This is the wall of the filter on a chip extractor. Air and fine dust enter from below, and the air must leave through the wall.

Heights are from the housing's deck. At its foot, 26.5 mm up, the wall is sewn to a cuff and hem that a band clamps to a round collar; the inside radius there is 152.3 mm. A separate top, cut to suit your wall, is sewn in with a 10 mm overlap and needs 80 mm of height below a hook at 683 mm. A tape, 20 mm wide, is available to close any upright seam. A steel rod stands beside the filter, its near side 214 mm from the axis.

The wall should offer at least 0.5 m² at 1.2 kPa. It gets shaken out by hand. 4,000 a year.

Area comes from girth and height. The wall ends at 590 mm, which leaves 93 mm to the hook for the top. Over that height a straight tube at the collar's radius would give 0.54 m². I let it widen to an inside radius of 177 mm, which gives 0.58 m² and still clears the rod by 36 mm.

The material is polyester cloth, 1 mm thick, which lets air through and stands being shaken. A cone opens out flat, so the wall is a single panel in the shape of a ring's sector, cut without any forming tool and with little sewing.

The panel's two upright edges butt with a gap of 0.2 mm instead of overlapping. The tape is sewn over both, 10 mm on each side. That keeps the wall one layer thick under the tape, and the seam lies flat at the foot, where it runs down to the clamped cuff.

The part in CadQuery (millimetres):

```python
"""Filter bag. The wall: one flat panel, closed to a cone."""

import cadquery as cq

RIM_Z = 765
HALF = 54
DECK_Z = RIM_Z + HALF
CLOTH = 1
BAND_R = 152.3
BAND_W = 20
UPPER_CLAMP = (DECK_Z + 16, 20)
FILTER_R = 177
FILTER_H = 590
FILTER_PEAK = (30, 668)
FILTER_GAP = 0.2
FILTER_TOP = FILTER_PEAK[1] + CLOTH
FILTER_FOOT = UPPER_CLAMP[0] - DECK_Z + BAND_W / 2 + 0.5  # the wall starts above the band, between cuff and hem

wall = (
    cq.Workplane("XZ")
    .polyline([(BAND_R, FILTER_FOOT), (BAND_R + CLOTH, FILTER_FOOT), (FILTER_R + CLOTH, FILTER_H), (FILTER_R, FILTER_H)])
    .close()
    .revolve(360, (0, 0, 0), (0, 1, 0))
)
gap = cq.Workplane("XY").box(2 * FILTER_R, FILTER_GAP, FILTER_TOP, centered=(False, True, False))

result = wall.cut(gap)
```
